- Closes the top of a box that shelters a mobile router on a rover's deck.
- Datum: the middle of the box's open rim. The box is 175 x 123 mm outside with 6 mm corners and 2 mm walls.
- Screw bosses in its corners, 9 mm across, at x = ±82 and y = ±56, with pilot holes for 2.9 mm tapping screws.
- The router's top is 29.5 mm below the rim.
- A strap 25 mm wide is pulled tight over the lid's middle and down both long sides.
- Radio signals must pass through.
- Splashes and sun; the lid comes off for service.
- One a year, with no mould.

A single plastic lid without a mould means printing. PA12 from powder is tough, lets radio through and needs no supports under the ribs.

The plate is 2.5 mm thick and matches the box's outline. A frame of ribs, 2 mm thick and 5 mm deep, runs round its underside and stiffens it. The ribs stand 0.3 mm inside the box's walls and also centre the lid. They stop short of each corner, 1 mm clear of the screw bosses, and stay well above the router.

The upper edge is rounded to 1.5 mm, so the strap doesn't bear on a sharp corner. Four 3.4 mm holes pass the tapping screws.

There is no gasket. The lid sheds splashes, but it isn't a seal against standing water.

CAD program (build123d, mm):

```python
"""Router lid."""

from build123d import *

CLEAR = {3: 3.4, 4: 4.5, 5: 5.5, 6: 6.6}
SMALL_WALL = 2
SMALL_CORNER = 6
LID_T = 2.5
LID_BOSS = 9
ROUTER_BOX = (175, 123, 62)
UP = (0, 0, 1)
HUNG = (Align.CENTER, Align.CENTER, Align.MAX)


def facing(point, normal):
    return Location(Plane(origin=point, z_dir=normal))


def holes(points, normal, d, depth):
    """Holes sunk from the points against the face's normal."""
    with Locations(*[facing(p, normal) for p in points]):
        Cylinder(d / 2, depth, align=HUNG, mode=Mode.SUBTRACT)


def level(points, z):
    return [(x, y, z) for x, y in points]


def corners(size, inset):
    return [(x * (size[0] / 2 - inset), y * (size[1] / 2 - inset)) for x in (-1, 1) for y in (-1, 1)]


def rounded_block(size, corner, edge=0, z=0):
    """A block on z with round upright corners and, with edge, a rounded top."""
    with BuildPart(mode=Mode.PRIVATE) as block:
        with BuildSketch(Plane.XY.offset(z)):
            RectangleRounded(size[0], size[1], corner)
        extrude(amount=size[2])
        if edge:
            fillet(block.edges().group_by(Axis.Z)[-1], edge)
    return block.part


LID_INSET = SMALL_WALL + LID_BOSS / 2 - 1
LID_RIB, LID_PLAY = 5, 0.3  # ribs that stiffen the lid and locate it in its box
size = ROUTER_BOX

with BuildPart() as lid:
    add(rounded_block((*size[:2], LID_T), SMALL_CORNER, 1.5))
    with BuildSketch():
        for inset, mode in ((SMALL_WALL + LID_PLAY, Mode.ADD), (2 * SMALL_WALL + LID_PLAY, Mode.SUBTRACT)):
            Rectangle(size[0] - 2 * inset, size[1] - 2 * inset, mode=mode)
        with Locations(*corners(size, LID_INSET)):
            Rectangle(LID_BOSS + 2, LID_BOSS + 2, mode=Mode.SUBTRACT)
    extrude(amount=-LID_RIB)
    holes(level(corners(size, LID_INSET), LID_T), UP, CLEAR[3], LID_T)

result = lid.part
```
